- Holds the body of an angle sensor over a steering pivot while the pivot turns the sensor's shaft.
- Datum: top face of the supporting tray, on the pivot's axis. Millimetres.
- Tray: M3 threads at y = ±52.
- Bearing housing: 58 in diameter, standing up to z = 16.
- Pivot: top at z = 26, with a bore for the shaft 18 deep.
- Sensor: body 24 in diameter, M8 bush 8 long, shaft reaching 25 from its mounting face. It sits shaft down, held by a nut.
- The shaft is fixed in the pivot, which shifts and tilts by about 0.1 in its bearings. The sensor's own bearing should feel only a few newtons from that.
- Turning load: the sensor's friction alone.
- Indoors; 300 a year.

A stiff bracket would fight the pivot's play through the sensor's small bearing. This one only has to keep the body from turning, so it is a leaf: 0.5 mm stainless sheet, 22 mm wide, bent into a bridge.

Each leg is about 35 mm high. Pushed along the bridge, the two would give 25 N/mm if their ends were held stiff. But the 80 mm top between them is the same leaf and bends too, which leaves roughly 15 N/mm, so 0.1 mm of play costs 1.5 N. Crosswise the feet must twist; that force is to be tested.

The top face is at z = 35 mm. The sensor's bush then ends 1 mm above the pivot, and 16 mm of shaft sit in the bore. The legs stand at y = ±40 mm, 11 mm clear of the housing, and their feet turn outward so that a key reaches the screws.

Stainless 304 needs no coat, which would be thick on such a leaf. The blank is laser-cut with an 8.3 mm and two 3.4 mm holes, brushed, and bent four times.

The part in FreeCAD (millimetres):

```python
"""Potentiometer bracket. Here z counts from the ground: the brief's datum, the tray's top face, is at z = 135."""

import math

import FreeCAD as App
import Part
from FreeCAD import Vector

SHEET = 3
TRAY_Z = 132
TRAY_FLOOR = TRAY_Z + SHEET
POT_Z = 170
POT_FEET = 104
POT_T = 0.5  # the potentiometer's bracket is a leaf: it follows the kingpin's play and only keeps the body from turning
X = Vector(1, 0, 0)
Z = Vector(0, 0, 1)
SIDES = (-1, 1)


def outline(*corners):
    """A face through corners (point, radius)."""
    bends = []
    for i, (p, r) in enumerate(corners):
        if not r:
            bends.append([p])
            continue
        a = (corners[i - 1][0] - p).normalize()
        b = (corners[(i + 1) % len(corners)][0] - p).normalize()
        half = a.getAngle(b) / 2
        setback = r / math.tan(half)
        middle = p + (a + b).normalize() * (r / math.sin(half) - r)
        bends.append([p + a * setback, middle, p + b * setback])
    edges = []
    for i, bend in enumerate(bends):
        edges.append(Part.LineSegment(bends[i - 1][-1], bend[0]).toShape())
        if len(bend) > 1:
            edges.append(Part.Arc(*bend).toShape())
    return Part.Face(Part.Wire(edges))


def bent(t, *line):
    """The section of sheet t thick that lies to the left of a line of corners (y, z), bent to an inside radius of 1 t, or 1.25 t from 3 mm."""
    r = t if t < 3 else 1.25 * t
    points = [Vector(0, y, z) for y, z in line]
    ways = [(b - a).normalize() for a, b in zip(points, points[1:])]
    near, far = [], []
    for p, a, b in zip(points, [ways[0], *ways], [*ways, ways[-1]]):
        q = p + X.cross(a + b) * (t / (1 + a.dot(b)))
        turn = round(a.cross(b).x, 6)
        near.append((p, turn and (r + t if turn > 0 else r)))
        far.append((q, turn and (r if turn > 0 else r + t)))
    return outline(*near, *far[::-1])


def drilled(diameter, depth, points, way=-Z):
    """Plain holes that start at the points and run that way."""
    return [Part.makeCylinder(diameter / 2, depth, Vector(*p), way) for p in points]


foot, leg, top = POT_FEET / 2 + 7, POT_FEET / 2 - 12, POT_Z - POT_T
section = bent(POT_T, (-foot, TRAY_FLOOR), (-leg, TRAY_FLOOR), (-leg, top), (leg, top), (leg, TRAY_FLOOR), (foot, TRAY_FLOOR))
bracket = section.translated(X * -11).extrude(X * 22)
bracket = bracket.cut(drilled(8.3, POT_T, [(0, 0, POT_Z)]) + drilled(3.4, POT_T, [(0, s * POT_FEET / 2, TRAY_FLOOR + POT_T) for s in SIDES]))

result = bracket
Part.show(result)
```
